In a towing robot, an upright wall closes the inner side of each wheel well and holds the inner end of the drive arm's pivot pin. Sizes are in mm from the pin's centre, rearward and up.

- It fills the space between two cross plates, at -40.2 and +470.2, and between the base plate at -20.1 and the deck at +160.2. It is joined to all four. Base plate and deck, 7.94 and 4.76 thick, have slots for it, 40.25 long and centred at 12 and 412.
- The pin's end is 14 in diameter, with 0.04 of play, and must line up with a seat 25 in diameter in the outer wall, 126 away. The chassis is painted after welding.
- A motor 60 square passes through at (280, 42). It moves 10 up and 18 down, and is fitted from below together with the arm.
- The pivot load is 0.7 kN, about half of it here. The tyre can also grip sideways with 0.53 kN, 280 behind the pin, which loads each seat with up to 1.2 kN. Hoisting pulls the deck up with 1.35 kN at 232.
- 120 a year.

This is a flat wall with one precise hole, so I laser cut it from 4.76 mm S235. Half the pivot load on a 14 mm seat is under 10 MPa. The tyre's side force is worse, as the arm levers it against two seats 130 mm apart, middle to middle: 0.53 × 280 / 130 = 1.14 kN, and 1.2 kN with the upright share. On the 3.76 mm between the lead-ins that is 23 MPa, a tenth of the yield strength of S235, so the plate is thick enough without a welded boss.

The seat is the only fit. Welding would pull it out of line, so it is cut undersize and countersunk flat, then reamed after welding, in one setting with the outer wall's 25 mm seat. It is plugged while the chassis is painted, since paint would use up the pin's play. A 0.5 mm lead-in on both faces helps the pin in.

The motor comes from below, so its opening is an arch with an open foot. It is 84 mm wide, 12 mm clear on each side, and its top leaves 20 mm over the motor when the arm is fully up. The 58 mm of plate above the arch ties the two halves together. The arch's upper corners have a 20 mm radius.

Two tenons, 40 mm long, pass into both base plate and deck. They locate the wall for welding and end 1 mm below the surface. A window of 180 × 60 mm lies ahead of the arch.

The model, in build123d:

```python
"""Web, drawn lying flat: x points rearward and y up from the floor, with the pin's centre at (248, 58)."""

from build123d import *

WEB = 4.76
PLATE = 7.94
SKIRT_BOTTOM = 30
DECK_TOP = 223
DRIVE_Y = 528
PIVOT_Y, PIVOT_Z = DRIVE_Y - 280, 58  # a long, low arm, so that braking takes little load off the wheel
CASTER_Y = (DRIVE_Y - 420, DRIVE_Y + 290)
BASE_TOP, DECK_UNDER = SKIRT_BOTTOM + PLATE, DECK_TOP - WEB
BAY = 190  # length of a caster bay
WALL_Y = [y + s * (BAY + WEB) / 2 for y in CASTER_Y for s in (-1, 1)]  # middles of the four plates that stand across
TENON = 40
WEB_TENONS = (260, 660)
ARCH_W, ARCH_TOP = 84, 160  # for the motor
WEB_WINDOW_Y = 348
PIN_STEP_D = 14
LEAD_IN = 0.5


def pivot_bore(d):
    """The reamed seat of the pivot pin in a wall, with a lead-in on both faces."""
    return Pos(PIVOT_Y, PIVOT_Z) * turned((0, 0), (d / 2 + LEAD_IN, 0), (d / 2, LEAD_IN), (d / 2, WEB - LEAD_IN), (d / 2 + LEAD_IN, WEB), (0, WEB))


def turned(*profile):
    """A solid of revolution about z from its half section (r, z)."""
    with BuildPart() as p:
        with BuildSketch(Plane.XZ):
            Polygon(*profile, align=None)
        revolve(axis=Axis.Z)
    return p.part


front, rear = WALL_Y[1] + WEB / 2, WALL_Y[2] - WEB / 2
with BuildPart() as p:
    with BuildSketch():
        with Locations(((front + rear) / 2, (BASE_TOP + DECK_UNDER) / 2)):
            Rectangle(rear - front, DECK_UNDER - BASE_TOP)
        with Locations([(y, (SKIRT_BOTTOM + DECK_TOP) / 2) for y in WEB_TENONS]):
            Rectangle(TENON, DECK_TOP - SKIRT_BOTTOM - 2)
        with Locations((DRIVE_Y, 0)):
            RectangleRounded(ARCH_W, 2 * ARCH_TOP, 20, mode=Mode.SUBTRACT)
        with Locations((WEB_WINDOW_Y, 160)):
            RectangleRounded(180, 60, 20, mode=Mode.SUBTRACT)
    extrude(amount=WEB)
    add(pivot_bore(PIN_STEP_D), mode=Mode.SUBTRACT)

result = p.part
```
